On an engraver's carriage, this front plate joins four wheels to the slide that carries a 0.45 kg laser, 42.5 mm in front of the beam. From the beam's axis, M5 bolts with heads 8.5 mm wide and 1.5 mm high pass through at 19.85 mm below, ±26.5 mm, and at 19.85 mm above, ±16 mm; the upper two shift up to 0.6 mm up or down, and as much outward with it, in adjustment. The slide base, 48 mm wide, lies flat on the front from 17 mm above to 49 mm below, with M3 screws at ±20 mm, 12 mm above and 24 mm below. A 3 mm stop pin stands on the axis. Behind, a motor on the opposite plate has its 5 mm shaft centred 19.85 mm below, reaching 1 mm into this plate. Its four M3 countersunk screws, on a 31 mm square, are driven from the front. 3,000 a year.

The slide covers parts of all four bolt heads, so nothing may stand above the front face. The plate is 3 mm 5052-H32, laser-cut to 76 x 79 mm, and each head sinks into a 1.7 mm counterbore, 0.2 mm below the face. A 1.5 mm seat would have nothing to spare: cut 0.1 mm shallow, which is ordinary tolerance, it would leave its head 0.1 mm proud and hold the slide off the plate. The deeper seats leave 1.3 mm under the heads.

The lower bolts fix the carriage's position and have close 5.1 mm holes. The upper ones need room to move: 6.6 mm holes leave them 0.8 mm all round, nearly the whole shift, and the 10.5 mm seats let the heads follow.

Four 7 mm holes line up with the motor's screws, whose heads just pass through, and an 8 mm hole clears the shaft's tip. The motor is therefore fitted before the slide covers them, and before the carriage goes on the beam, which hides the upper two screws, 4.35 mm below its axis.

The wheels touch the beam's slots about 18.6 mm apart, so the laser's weight pulls on them with at most 0.45 x 9.81 x 42.5 / 18.6 = 10 N a row. The slide's M3 threads are cut straight in the plate, and the pin is pressed in. Seats and threads are cut in one set-up.

The part in CadQuery (millimetres):

```python
"""Carriage front. z = 0 is the side toward the wheels; the bolt heads lie sunk under the slide."""

import cadquery as cq

PROFILE = 20  # 20-series V-slot, slotted on two opposite faces
HALF = PROFILE / 2
SLOT_MOUTH = 9.2
RAIL_Z = 45
TYRE_D = 24
TYRE_FLAT = 5
PRELOAD = 0.05  # the eccentrics press each tyre so far into the slot's V
WHEEL_ROW = HALF + (TYRE_D + TYRE_FLAT - SLOT_MOUTH) / 2 - PRELOAD
BELT_WHEELS = 26.5
CARRIAGE_WHEELS = 16
AXLE_HOLE = 5.1
PLATE_T = 3
MOTOR_HOLES = 31
BEAM_RISE = 58
BEAM_Z = RAIL_Z + BEAM_RISE
PLATE_HALF = 38
PLATE_CORNER = 2
CARRIAGE_NECK = 30
CARRIAGE_EDGE = [(23, -39), (CARRIAGE_NECK, -29), (CARRIAGE_NECK, -10), (PLATE_HALF, 4), (PLATE_HALF, 21), (24, 40)]  # y runs downward
LOW_HEAD_H = 1.5
SEAT_DEPTH = LOW_HEAD_H + 0.2  # a seat cut 0.1 shallow still keeps its head below the face
FIXED_SEAT_D, FLOAT_SEAT_D, FLOAT_HOLE = 9, 10.5, 6.6  # the upper bolts move with their eccentrics
SHAFT_RELIEF_D, ACCESS_D = 8, 7  # the X motor's screws go in through the front plate
SLIDE_Z = 54
SLIDE_SCREW_X, SLIDE_SCREW_ROWS = 20, (25, 61)  # their tips pass above and below the beam
STOP_PIN_D = 3
SEAT_PRESS = 0.03


def square(half):
    return [(x, y) for x in (-half, half) for y in (-half, half)]


def mirrored(edge):
    """A whole outline from its right half."""
    return edge + [(-x, y) for x, y in reversed(edge)]


MOTOR_SCREWS = [(x, WHEEL_ROW + y) for x, y in square(MOTOR_HOLES / 2)]
SLIDE_SCREWS = [(x, z) for z in SLIDE_SCREW_ROWS for x in (-SLIDE_SCREW_X, SLIDE_SCREW_X)]
SLIDE_TAPS = [(x, BEAM_Z - SLIDE_Z - z) for x, z in SLIDE_SCREWS]


def wheel_spots(spread):
    """The two belt wheels, then the two on eccentrics, about the middle of the profile."""
    return [(-BELT_WHEELS, WHEEL_ROW), (BELT_WHEELS, WHEEL_ROW), (-spread, -WHEEL_ROW), (spread, -WHEEL_ROW)]


spots = wheel_spots(CARRIAGE_WHEELS)
plate = (
    cq.Workplane("XY")
    .polyline(mirrored(CARRIAGE_EDGE))
    .close()
    .extrude(PLATE_T)
    .edges("|Z")
    .fillet(PLATE_CORNER)
    .faces(">Z")
    .workplane(origin=(0, 0, PLATE_T))
    .pushPoints(spots[:2])
    .cboreHole(AXLE_HOLE, FIXED_SEAT_D, SEAT_DEPTH)
    .pushPoints(spots[2:])
    .cboreHole(FLOAT_HOLE, FLOAT_SEAT_D, SEAT_DEPTH)
    .pushPoints([(0, WHEEL_ROW)])
    .hole(SHAFT_RELIEF_D)
    .pushPoints(MOTOR_SCREWS)
    .hole(ACCESS_D)
    .pushPoints(SLIDE_TAPS)
    .hole(3)
    .pushPoints([(0, 0)])
    .hole(STOP_PIN_D - SEAT_PRESS)
)

result = plate
```
